- Job: carry the two front casters of an indoor delivery robot, its computer and its charging-contact block. 200 a year.
- Datum: top of the 3 mm steel floor plate, midway between the caster swivels; y rearward, z up.
- Casters: swivels at x ±142; top of their plates at z 21; four M6 holes each, 46 x 46. Each pushes up with up to 600 N, 20 mm off its swivel in any direction.
- Steel side walls stand on the bridge, 100 to 103 from the centreline.
- Computer on top: M3 at x ±82, y −20 and 40.
- Contact block: its back in the plane y −66; M3 at x ±46, z 11. Terminal screws and leads come out behind it at x ±20, z 19.
- Safety switches stick to the same plane: one 70 x 10 in the middle, centred at z 5.5, and two 100 x 14 at x ±124, z 10.5.
- Dry indoor use.

The casters need a stiff beam, and the switches and contact block need an upright front face. A channel folded from 3 mm S235 gives both, and it welds to the floor plate and walls. It is 350 long, 132 wide and 24 high, open downward, so the caster plates bolt up under its web.

The terminal screws and leads need a way through. A notch 60 wide cuts the front flange above z 11 and runs 18 back into the web. The sill left below it backs the middle switch. That switch reaches down to z 0.5, so the front flange gets no weld bead along the switch's 70 mm; the stitches go on either side.

The notch is also the weakest section. A caster load 59 outside the wall gives 600 × 59 = 35 N m. Without counting the sill or the floor plate, about 500 mm³ remains, so the stress is about 70 MPa against 235 MPa yield.

Computer and contact block screw into threads cut in the 3 mm sheet, so they need no nuts. The caster holes are 6.6 clearance.

The model, in build123d:

```python
"""Front bridge. Carries the front casters, the computer and the charging contacts."""

from build123d import *

SIDES = (1, -1)  # left (+x), right (-x)
DOWN = (0, 0, -1)
BEHIND = (0, 1, 0)
ON_END = (Align.CENTER, Align.CENTER, Align.MIN)
CLEAR = {3: 3.4, 4: 4.5, 5: 5.5, 6: 6.6, 8: 9}  # ISO 273 clearance holes
SKIRT_LOW = 72
PLATE = 3
FLOOR_TOP = SKIRT_LOW + PLATE
BRIDGE_L, BRIDGE_W, BRIDGE_NOTCH, BRIDGE_SILL = 350, 132, 60, 11
CASTER_X = 142
CASTER_Y = 256
CASTER_H = 96
CASTER_HOLES = 46
BRIDGE_TOP = CASTER_H + PLATE
COMPUTER_HOLES = (164, 60)
DOCK_SCREW = (46, 86)


def aim(point, way):
    """A place at point whose z looks along way."""
    return Location(Plane(origin=point, z_dir=way))


def grid(across, along, x=0, y=0):
    return [(x + s * across / 2, y + e * along / 2) for s in SIDES for e in SIDES]


def holes(points, d, depth, way=DOWN):
    """Holes that start at the points and run along way."""
    with Locations(*[aim(p, way) for p in points]):
        Cylinder(d / 2, depth, align=ON_END, mode=Mode.SUBTRACT)


def through(points, d, top):
    """Upright holes from z = top down to z = 0."""
    holes([(x, y, top) for x, y in points], d, top)


def outline(corners):
    """A face through (x, y) or (x, y, corner radius)."""
    points = [c[:2] for c in corners]
    turn = sum(a[0] * b[1] - a[1] * b[0] for a, b in zip(points, points[1:] + points[:1]))
    with BuildSketch() as face:
        Polygon(*(points if turn > 0 else points[::-1]), align=None)
        for x, y, *r in corners:
            if r and r[0]:
                fillet(face.vertices().sort_by_distance((x, y, 0))[0], r[0])
    return face.sketch


def rounded(w, h, r, x=0, y=0):
    with BuildSketch() as face:
        with Locations((x, y)):
            RectangleRounded(w, h, r)
    return face.sketch


def strip(points, t, r):
    """The section of a folded sheet: t thick, to the left of the line through the points, with inside radius r."""
    ways = [(Vector(*b) - Vector(*a)).normalized() for a, b in zip(points, points[1:])]
    near, far = [], []
    for k, p in enumerate(points):
        a, b = ways[max(k - 1, 0)], ways[min(k, len(ways) - 1)]
        left = Vector(-a.Y - b.Y, a.X + b.X) * (t / (1 + a.dot(b)))
        turn = a.cross(b).Z
        radii = (0, 0) if abs(turn) < 1e-6 else (r + t, r) if turn > 0 else (r, r + t)
        near.append((*p, radii[0]))
        far.append((p[0] + left.X, p[1] + left.Y, radii[1]))
    return outline(near + far[::-1])


def along_x(section, x0, x1, mode=Mode.ADD):
    """Extrudes a section drawn in y and z."""
    extrude(Plane.YZ.offset(x0) * section, amount=x1 - x0, dir=(1, 0, 0), mode=mode)


def along_z(section, z0, z1, mode=Mode.ADD):
    extrude(Plane.XY.offset(z0) * section, amount=z1 - z0, dir=(0, 0, 1), mode=mode)


COMPUTER_SCREWS = grid(*COMPUTER_HOLES, 0, -CASTER_Y + 10)
BRIDGE_H = BRIDGE_TOP - FLOOR_TOP


def channel():
    """Carries two casters; z = 0 is the floor plate."""
    y = BRIDGE_W / 2
    along_x(strip([(y, 0), (y, BRIDGE_H), (-y, BRIDGE_H), (-y, 0)], PLATE, PLATE), -BRIDGE_L / 2, BRIDGE_L / 2)
    through([p for s in SIDES for p in grid(CASTER_HOLES, CASTER_HOLES, s * CASTER_X)], CLEAR[6], BRIDGE_H)


with BuildPart() as bridge:
    channel()
    along_z(rounded(BRIDGE_NOTCH, 36, 4, 0, -BRIDGE_W / 2), BRIDGE_SILL, BRIDGE_H, Mode.SUBTRACT)  # for the charging leads; its sill carries the middle safety edge
    holes([(u, v + CASTER_Y, BRIDGE_H) for u, v in COMPUTER_SCREWS], 3, PLATE)
    holes([(s * DOCK_SCREW[0], -BRIDGE_W / 2, DOCK_SCREW[1] - FLOOR_TOP) for s in SIDES], 3, PLATE, BEHIND)

result = bridge.part
```
